Closing the underside of a micro servo, this cover shelters the circuit board and must keep a tug on the lead from reaching the solder joints. Its joint with the case above is 23.0 × 11.6 mm; from the centre of that face, downward, the motor's 8 × 10 mm can ends 3.0 mm below at +5.7, the board (18 × 9.5 × 0.8 mm, centred at +0.35) has its underside at 3.8, the motor's tabs and the potentiometer's three pins end at 4.4, and 7.8 mm is the most room the installation allows. Four ribs of the case above, the keys, 0.9 mm wide at x = −7.35 and −4.35 mm, reach 3.0 mm down onto the board's edges, and two pegs at y = ±1.8 mm reach 0.8 mm down inside the +x end wall; the keys' outer faces at y = ±4.95 mm and the pegs' at x = +10.65 mm locate the cover. Four 1.0 mm screws with heads 1.9 mm across and 0.83 mm high come from below at ±10.35, ±4.65 mm, three 1.2 mm cores side by side leave at the −x end behind a tongue, 3.7 mm wide outside and 4.7 mm inside, that hangs 3.1 mm from the case above with its inner face at −10.7, use is dry, and the yearly need is 200,000.

The lead decides the inside. A wall stands 0.9 mm behind the tongue, so the 1.2 mm cores are squeezed by about a quarter as the case closes. The wall's upper edge is chamfered to slide up the lead. The notch is 3.8 mm wide and runs through both end wall and base, so the lead can leave either way, and a dovetail guides the tongue.

The cover is moulded in PA6-GF30, 5.6 mm deep with a 0.8 mm floor and 0.55° draft. The side walls are scooped to 0.66 mm beside the motor's can. Small ledges stop 0.15 mm short of the board, so closing the case does not bend it.

The screw heads sit in recesses 0.55 mm deep, open to the corners. They stand 0.28 mm proud of the base, which makes 5.88 mm below the joint, within the 7.8 mm allowed. The gate is in a dimple in the base, so its pip does not stand proud, and a pad behind it keeps the floor's thickness.

The model, in build123d:

```python
"""Bottom cover. Z runs up from its base at z = 0; the joint with the case above is at z = 5.6."""

import math
from build123d import *

LENGTH, WIDTH = 23.0, 11.6  # at the lower seam, where the case is largest
LOWER_SEAM = 5.6
DRAFT = 0.55
SLOPE = math.tan(math.radians(DRAFT))
CORNER = 0.4
RIM = 0.3
LEAD_IN = 0.3
FLOOR = 0.8
ROOM_L, ROOM_W = 21.4, 10.0  # inside, at the lower seam
DECK_UNDER = 14.6
CENTRES = 5.85
OUTPUT_X = -CENTRES
MOTOR_X = 5.7
RELIEF = 0.1
SCREW_X, SCREW_Y = 10.35, 4.65
SCREWS = [(i * SCREW_X, j * SCREW_Y) for i in (-1, 1) for j in (-1, 1)]
RECESS = 0.55
RECESS_D = 2.2
SCREW_HOLE = 1.1
POST_D = 2.5
NOTCH_W, NOTCH_L, TONGUE_END = 3.8, 2.3, 2.5
GRIP_GAP, GRIP_TOP, DOVETAIL = 0.85, 5.0, 0.5
GRIP_X = -ROOM_L / 2 + GRIP_GAP
DIMPLE_X, DIMPLE_D, DIMPLE_DEPTH, GATE_D = 1.3, 1.9, 0.3, 0.8
BOARD_Z = 1.8
BOARD_PLAY = 0.15  # over its ledges; it lies against the keys, soldered on the motor's tabs and the potentiometer's pins
RIB_T = 0.9
LEDGE_W = 1.2
KEY_PITCH = 3.0
MOTOR_D = 10.0
MOTOR_FLATS = 8.0
GLUE_GAP = 0.1  # across the bodies of motor and potentiometer
UP = (Align.CENTER, Align.CENTER, Align.MIN)


def case_plan(z):
    """The outside of the case at that height."""
    lean = abs(z - LOWER_SEAM) * SLOPE
    with BuildSketch(Plane.XY.offset(z)) as plan:
        Rectangle(LENGTH - 2 * lean, WIDTH - 2 * lean)
        chamfer(plan.vertices(), CORNER)
    return plan.sketch


def room_plan(z, length, width, inset=0.0):
    """The inside of the case, between the four screw posts."""
    with BuildSketch(Plane.XY.offset(z)) as plan:
        Rectangle(length - 2 * inset, width - 2 * inset)
        with Locations(*SCREWS):
            Circle(POST_D / 2 + inset, mode=Mode.SUBTRACT)
    return plan.sketch


def lower_room_plan():
    """The inside at the lower seam, scooped in both side walls for the motor's can."""
    with BuildSketch() as plan:
        with Locations((MOTOR_X, 0)):
            Circle((MOTOR_D + GLUE_GAP) / 2 + (DECK_UNDER - LOWER_SEAM) * SLOPE)
            Rectangle(MOTOR_FLATS, WIDTH, mode=Mode.INTERSECT)
        add(room_plan(0, ROOM_L, ROOM_W))
    return plan.sketch


def tongue_plan(play):
    """The tongue's dovetail in the end wall, less that play at each side."""
    outer, inner = NOTCH_W / 2 - play, NOTCH_W / 2 + DOVETAIL - play
    with BuildSketch() as plan:
        Polygon((-LENGTH / 2, outer), (-LENGTH / 2, -outer), (-ROOM_L / 2, -inner), (-ROOM_L / 2, inner), align=None)
    return plan.sketch


with BuildPart() as cover:
    extrude(case_plan(LOWER_SEAM), -LOWER_SEAM, taper=DRAFT)
    chamfer(cover.edges().group_by(Axis.Z)[0], RIM)
    with BuildSketch(Plane.XY.offset(LOWER_SEAM)):
        add(lower_room_plan())
    extrude(amount=FLOOR - LOWER_SEAM, taper=DRAFT, mode=Mode.SUBTRACT)
    # Ledges for the board, under the keys and under the motor
    with BuildSketch(Plane.XY.offset(FLOOR)):
        with Locations((OUTPUT_X, 0), (MOTOR_X, 0)), GridLocations(KEY_PITCH, ROOM_W, 2, 2):
            Rectangle(RIB_T, LEDGE_W)
    extrude(amount=BOARD_Z - BOARD_PLAY - FLOOR, taper=DRAFT)
    # The wall between the screw posts that clamps the lead against the tongue; its chamfer slides up the lead as the case closes
    with BuildSketch(Plane.XY.offset(FLOOR)):
        with Locations((GRIP_X + FLOOR / 2, 0)):
            Rectangle(FLOOR, 2 * SCREW_Y)
    wall = extrude(amount=GRIP_TOP - FLOOR, taper=DRAFT, mode=Mode.PRIVATE)
    add(wall.chamfer(LEAD_IN, None, wall.edges().group_by(Axis.Z)[-1].filter_by(Axis.Y)))
    # The cable notch, through the end wall and stepped in the base, and the dovetail for the tongue
    with Locations((-LENGTH / 2, 0, 0)):
        Box(2 * (GRIP_X + LENGTH / 2), NOTCH_W, LOWER_SEAM, align=UP, mode=Mode.SUBTRACT)
        Box(2 * NOTCH_L, NOTCH_W, FLOOR / 2, align=UP, mode=Mode.SUBTRACT)
    with BuildSketch(Plane.XY.offset(LOWER_SEAM)):
        add(tongue_plan(0))
        with Locations((-ROOM_L / 2, 0)):
            Rectangle(GRIP_GAP / 2, NOTCH_W + 2 * DOVETAIL, align=(Align.MIN, Align.CENTER))
    extrude(amount=TONGUE_END - RELIEF - LOWER_SEAM, taper=DRAFT, mode=Mode.SUBTRACT)
    # Recesses for the screw heads, open to the corners
    with BuildSketch():
        with Locations(*[(x + math.copysign(RECESS_D / 2, x), y + math.copysign(RECESS_D / 2, y)) for x, y in SCREWS]):
            RectangleRounded(2 * RECESS_D, 2 * RECESS_D, RECESS_D / 2)
    extrude(amount=RECESS, mode=Mode.SUBTRACT)
    with Locations(*[(x, y, LOWER_SEAM) for x, y in SCREWS]):
        Hole(SCREW_HOLE / 2)
    # The gate's dimple, with the pip that the sprue leaves, and a pad behind it
    with Locations((DIMPLE_X, 0, FLOOR)):
        Cone(DIMPLE_D, DIMPLE_D / 2, DIMPLE_DEPTH, align=UP)
    with Locations((DIMPLE_X, 0, 0)):
        Cone(DIMPLE_D / 2, DIMPLE_D / 2 - RELIEF, DIMPLE_DEPTH, align=UP, mode=Mode.SUBTRACT)
        Cone(GATE_D / 2, GATE_D / 2 + RELIEF / 2, DIMPLE_DEPTH, align=UP)

result = cover.part
```
